Origin on the mast's axis, y rearward, mm.
- The piece carries a sampling probe up and down a fixed mast, 10 wide by 8 deep with R2.5 corners.
- Stroke 155, on 188.5 of free mast.
- Probe: 3.2 across, upright, at y -14. Two eye bolts grip it: each has a round body 5.9 across and 9 long, centred on the probe, and an M4 stud that points forward to a nut 10.5 across.
- Drive cable: 1.6 across, comes from above at y 8.5. It ends in a crimped sleeve, 3.9 across and 6 long, which pulls with up to 7 N and pushes with up to 2.
- At full dip the tip is 187 below the slider and may wander by no more than 0.6 to each side through play on the mast.
- Acid vapour; no lubricant. 1,000 a year.

Dry sliding on a hard mast points to acetal, but acid vapour speaks against it: nitric and hydrochloric acid attack it. The bar must therefore be PVDF, which withstands both and also slides dry. At this volume I mill it from bar and broach the guide hole, which forms its flat sides and small corners in one pass.

Play and length set the wobble. With 0.08 mm play and 31 mm of height, the tip, some 200 mm below the slider's middle, moves 0.08 / 31 x 200 = 0.5 mm each way. That height leaves 2.5 mm of free mast beyond the stroke.

The body is 14 wide, leaving 2 mm beside the mast, and 31 from front to rear. A 3.3 mm hole takes the probe. Two 6 mm holes, 13.5 apart, cross it from the front, so tightening a nut draws the eye forward and grips the probe.

The cable enters a 2 mm bore from the top. A window 6 mm high opens from the rear, so the crimp can be closed in place and is held both ways.

The model, in CadQuery:

```python
"""Slider."""

import cadquery as cq

UP = (0, 0, 1)
FRONT = (0, -1, 0)
LEAD_IN = 0.4
MAST_W = 10
MAST_D = 8
MAST_R = 2.5
MAST_PLAY = 0.08
SLIDER_W = 14
SLIDER_FRONT = -19
SLIDER_REAR = 12
SLIDER_H = 31
PROBE_Y = -14
PROBE_D = 3.2
CABLE_Y = 8.5
CABLE_BORE = 2
CLAMP_Z = (9, 22.5)
CLAMP_D = 6
WINDOW_Z, WINDOW_FLOOR = (18, 24), 6.5


def bore(body, places, way, d, depth, lead=0, point=False):
    """Blind holes from faces that look that way, with a lead-in chamfer and a drill's point."""
    mouth = [(d / 2 + lead, 0), (d / 2, -lead)] if lead else [(d / 2, 0)]
    profile = [(0, 0), *mouth, (d / 2, -depth), (0, -depth - 0.3 * d * point)]
    cutter = cq.Workplane("XZ").polyline(profile).close().revolve(360, (0, 0), (0, 1)).val()
    for p in places:
        body = body.cut(cq.Workplane(obj=cutter.moved(cq.Plane(origin=p, normal=way).location)))
    return body


def mast(height, play=0):
    return (
        cq.Workplane("XY")
        .rect(MAST_W + play, MAST_D + play)
        .extrude(height)
        .edges("|Z")
        .fillet(MAST_R + play / 2)
    )


CLAMP_SEAT, CABLE_SEAT = 11, 15

slider = (
    cq.Workplane("XY", origin=(0, SLIDER_FRONT, 0))
    .box(SLIDER_W, SLIDER_REAR - SLIDER_FRONT, SLIDER_H, centered=(True, False, False))
    .edges("|Z and <Y")
    .fillet(2.5)
    .edges("|Z and >Y")
    .fillet(6)
)
slider = slider.cut(cq.Workplane("XY").center(0, PROBE_Y).circle((PROBE_D + 0.1) / 2).extrude(SLIDER_H))
slider = slider.cut(mast(SLIDER_H, MAST_PLAY))

# window in which the cable is crimped
slider = slider.cut(
    cq.Workplane("XY", origin=(0, WINDOW_FLOOR, WINDOW_Z[0])).box(
        2 * SLIDER_W,
        SLIDER_REAR - WINDOW_FLOOR,
        WINDOW_Z[1] - WINDOW_Z[0],
        centered=(True, False, False),
    )
)

slider = bore(slider, [(0, CABLE_Y, SLIDER_H)], UP, CABLE_BORE, CABLE_SEAT, point=True)
slider = bore(slider, [(0, SLIDER_FRONT, z) for z in CLAMP_Z], FRONT, CLAMP_D, CLAMP_SEAT, LEAD_IN, point=True)

result = slider
```
